When a CubeSat leaves its deployer, this part lets go of a switch inside the rail; while the neighbour below holds it flush with the foot's end face, the switch must stay pressed. Heights from that face: a 1 mm lip with a 3 mm hole, a 4.5 mm bore above it up to a spigot's end at 6.3, a 2 mm guide hole from there to 18, and the switch's button, free at 18.2, which acts after 0.4 of its 2 mm travel and must never bottom. The button is 1.2 x 2.2 mm, and along its longer side its middle lies 0.95 mm off the guide hole's axis. A compression spring, 3.1 mm inside and 3.6 outside, sits under the spigot and pushes outward with about 1.3 N when flush. The part has to stay captive and run dry in vacuum; 20 are needed a year.

The holes and the spring lie on one axis, so this is a single turned pin, 19.8 mm long, in 303 stainless, which machines well and needs no coating.

Flush, its top presses the switch 19.8 − 18.2 = 1.6 mm. The button reaches 1.1 − 0.95 = 0.15 mm past the pin's axis, so the stem's flat end, 1.54 mm across, bears on it off centre, over 0.77 + 0.15 = 0.92 mm. A 4.2 mm collar, 3.3 mm above the tip, lands on the lip after 2.3 mm of travel. The stem then stands 0.7 mm clear of the button, and the collar keeps the pin captive.

Above the collar a 2.8 mm pilot centres the spring. It ends at 6.1 mm, so if the pin is pushed in too far it meets the spigot after 0.2 mm. The switch is then at 1.8 of its 2 mm.

The 1.94 mm stem has 0.06 mm of play in its guide and at least 11 mm of engagement, so it cannot tilt enough to matter. The 2.8 mm tip is looser in its 3 mm hole and leaves the guiding to the stem.

The part in CadQuery (millimetres):

```python
"""Plunger. The pilot centres the spring, and lands on the spigot before the switch reaches the end of its travel."""

import cadquery as cq

LOW_FOOT = 10
PLATE_T = 1.5
RAIL_Z0 = LOW_FOOT + PLATE_T
LOW_SPIGOT = 5.2
SWITCH_FRONT = 3.3
SWITCH_TRAVEL = 2
SWITCH_PRESSED = 1.6
LEVEL_SWITCH = (44.4, 23.5)
STROKE, TIP_HOLE, TIP_PLAY, STEM_HOLE, COLLAR_D, COLLAR_T, LIP_T, PIN_PLAY, PILOT_D, OVERTRAVEL = 2.3, 3, 0.2, 2, 4.2, 0.6, 1, 0.06, 2.8, 0.2
COLLAR_TOP, SPRING_SEAT = LIP_T + STROKE + COLLAR_T, RAIL_Z0 - LOW_SPIGOT
STEM_TOP = LEVEL_SWITCH[1] - SWITCH_FRONT - SWITCH_TRAVEL + SWITCH_PRESSED
TIP_R, STEM_R, PILOT_TOP = (TIP_HOLE - TIP_PLAY) / 2, (STEM_HOLE - PIN_PLAY) / 2, SPRING_SEAT - OVERTRAVEL
PLUNGER = [(0, 0), (TIP_R - 0.3, 0), (TIP_R, 0.3), (TIP_R, COLLAR_TOP - COLLAR_T), (COLLAR_D / 2, COLLAR_TOP - COLLAR_T), (COLLAR_D / 2, COLLAR_TOP),
           (PILOT_D / 2, COLLAR_TOP), (PILOT_D / 2, PILOT_TOP), (STEM_R, PILOT_TOP), (STEM_R, STEM_TOP - 0.2), (STEM_R - 0.2, STEM_TOP), (0, STEM_TOP)]

result = cq.Workplane("XZ").polyline(PLUNGER).close().revolve(360, (0, 0, 0), (0, 1, 0))
```
